- Lower end fitting of a drinking-water pipe inside a swivelling spout. It turns with the spout and passes filtered water from a fixed port up into the pipe, while mixed water flows up round it, 8 l/min at 3 bar.
- Pipe: silicone, 8 mm outside, 4 mm bore, pushed on from above.
- Seat in the spout's hollow spigot, from its lower end: mouth 16 mm, narrowing to a 15 mm bore; a 16 mm groove from 5.5 to 7 mm deep; then a flat shoulder with a 12 mm hole.
- Fixed floor 1.4 mm below the spigot's end. In it, on the axis: a 5 x 1.5 O-ring in a 7.4 mm recess 2.1 mm deep, then a 5.5 mm port to 7 mm.
- Fitted by hand, without tools or sight of the seat.
- Drinking water, up to 80 °C; 20,000 a year.

Blind fitting by hand asks for a snap, and the flow round it asks for an open frame. Moulded acetal gives both in one piece.

A 14.9 mm rim, 3 mm high, stands on three 1.2 mm spokes round a 7 mm hub. About 74 mm² stays open between them. Three barbs reach 15.7 mm across; the seat's tapered mouth presses them in, and they spring into the groove as the rim meets the shoulder. A 1 mm slit through each barb makes spring arms of the rim, so it gives without cracking.

The hub ends 0.2 mm above the fixed floor and keeps the O-ring in its recess. A 5 mm stem goes on through the ring, which is squeezed 20%, and its tapered end finds the way in.

Above, an 8 mm tail has a 3.9 mm nose that enters the pipe and a 5.8 mm barb that holds it. The bore is 3 mm at its narrowest and widens both ways for draft. A small flat on the rim keeps the gate's mark off the seat.

CAD program (CadQuery, mm):

```python
"""Nipple. Its origin is on the axis, in the rim's face that meets the seat's shoulder, 7 mm above the spigot's end; z points up, to the pipe."""

from math import radians, tan
import cadquery as cq

PLAY = 0.2
SOCKET_TOP = 40
SOCKET_FLOOR = 16.5
FLANGE_T = 0.8
SPIGOT_L = 22.9
TAIL_D, TAIL_BARB_D, TAIL_NOSE_D, TAIL_L, TAIL_BORE, BORE_DRAFT = 5, 5.8, 3.9, 8, 3, 0.6
SEAT_D = 15
FITTING_HUB_D, FITTING_WALL, FITTING_RIM_H, GATE_FLAT = 7, 1.2, 3, 7
BARB, BARB_W, BARB_H, RIM_SLIT = 0.35, 4, 1.2, 1  # on the rim, which is slit through each barb
NIPPLE_D, NIPPLE_L, NIPPLE_SEAT_DEPTH = 5, 4, 7
PLENUM = SOCKET_TOP + FLANGE_T - SPIGOT_L - SOCKET_FLOOR  # between the spigot's end and the socket's floor


def turned(corners):
    """A half section, closed along its axis and revolved about z."""
    corners = [(0, corners[0][1]), *corners, (0, corners[-1][1])]
    return cq.Workplane("XZ").polyline(corners).close().revolve(360, (0, 0, 0), (0, 1, 0))


def tail():
    """Half section of a tail that the inner pipe is pushed over; its nose is smaller than the pipe's bore."""
    return [(TAIL_D / 2, 0), (TAIL_D / 2, TAIL_L / 2 - 0.3), (TAIL_BARB_D / 2, TAIL_L / 2), (TAIL_D / 2, TAIL_L - 1), (TAIL_NOSE_D / 2, TAIL_L)]


hub_l = NIPPLE_SEAT_DEPTH + PLENUM - PLAY
stem_d = NIPPLE_D
stem_l = NIPPLE_L
mouth = TAIL_BORE + 0.3

end, rim = -hub_l - stem_l, (SEAT_D - PLAY / 2) / 2
body = turned([(stem_d / 2 - 0.4, end), (stem_d / 2, end + 1.1), (stem_d / 2, -hub_l), (FITTING_HUB_D / 2 - 0.15, -hub_l), (FITTING_HUB_D / 2, 0), *tail()])
bore = turned([(mouth / 2, end), (TAIL_BORE / 2, 0), (TAIL_BORE / 2 + TAIL_L * tan(radians(BORE_DRAFT)), TAIL_L)])

# a rim on three spokes: mixed water passes between them
spokes = (
    cq.Workplane("XY")
    .polarArray((SEAT_D + TAIL_BORE) / 4, 60, 360, 3)
    .rect((SEAT_D - TAIL_BORE) / 2 - FITTING_WALL, FITTING_WALL)
    .extrude(-FITTING_RIM_H)
)
# keeps the gate's mark off the seat
gate = cq.Workplane("YZ", origin=(-GATE_FLAT, 0, 0)).rect(2 * SEAT_D, 2 * SEAT_D).extrude(-SEAT_D)
wheel = (
    cq.Workplane("XY")
    .circle(rim)
    .circle(rim - FITTING_WALL)
    .extrude(-FITTING_RIM_H)
    .union(spokes)
    .cut(gate)
)

# barbs, midway between the spokes
barbs = (
    cq.Workplane("XY")
    .polarArray(rim, 0, 360, 3)
    .rect(FITTING_WALL, BARB_W)
    .extrude(-BARB_H)
    .intersect(cq.Workplane("XY").circle(SEAT_D / 2 + BARB).extrude(-BARB_H))
)

# slits: each half barb stands on the end of a spring arm
slits = (
    cq.Workplane("XY")
    .polarArray(rim, 0, 360, 3)
    .rect(3 * FITTING_WALL, RIM_SLIT)
    .extrude(-FITTING_RIM_H)
)

result = body.cut(bore).union(wheel).union(barbs).cut(slits)
```
